- Holds a conduit clamp out behind the turning column of a welding robot, where two cable conduits begin.
- Datum: the column's vertical axis, measured backward along the middle line.
- Column: a flat, level seat that ends about 140 mm back, with two M6 threads 128 mm back and 38 mm apart.
- Clamp: stands on top, 46 mm high. Its foot is 20 mm wide and reaches from 114 to 183 mm back. Its two M4 screws, at 119.5 and 162.5 mm, stand 4 mm out of the foot.
- Load: a snagged conduit, taken as 200 N downward at the clamp's rear end.
- Weld spatter and dust. 300 a year.

The clamp's foot overhangs the seat by more than 40 mm, so this is a short cantilever. A flat S235 plate does it without a bend: laser cut, then drilled and tapped.

Thickness comes from the screws and the load. Five millimetres takes the 4 mm of M4 thread without the screws touching the seat beneath. At the seat's edge the plate is about 52 mm wide, so 200 N at 43 mm gives 8,600 / (52 × 5² / 6) = 40 MPa, far below yield.

The plate is 54 mm wide at the M6 holes and tapers to 24 mm at its tip, which still carries the 20 mm foot. Its length of 70 mm supports the whole clamp. The corners have a 5 mm radius.

The model, in OpenSCAD:

```openscad
// Conduit bracket.

$fn = 96;
eps = 0.01;

CLEARANCE = 6.6;  // M6
TAPPED = 4;       // M4

BRACKET_SCREWS = [[-128, -19], [-128, 19]];
CLAMP_SCREWS = [[0, 21.5], [0, -21.5]];
BRACKET_T = 5;
BRACKET_CLAMP = -141;
BRACKET_OUTLINE = [[-119, 22, 5], [-137, 22, 5], [-179, 7, 5]];  // circles (x, y, r)

// An outline from its half at y > 0.
module both_sides(half) {
    hull()
        for (c = half, side = [-1, 1])
            translate([c[0], side * c[1]])
                circle(r = c[2]);
}

module holes(at, d, depth) {
    for (p = at)
        translate([p[0], p[1], -eps])
            cylinder(d = d, h = depth + 2 * eps);
}

difference() {
    linear_extrude(BRACKET_T)
        both_sides(BRACKET_OUTLINE);

    // Clearance holes for the bracket screws
    holes(BRACKET_SCREWS, CLEARANCE, BRACKET_T);

    // Tapped holes for the clamp screws
    holes([for (p = CLAMP_SCREWS) [BRACKET_CLAMP + p[1], 0]], TAPPED, BRACKET_T);
}
```
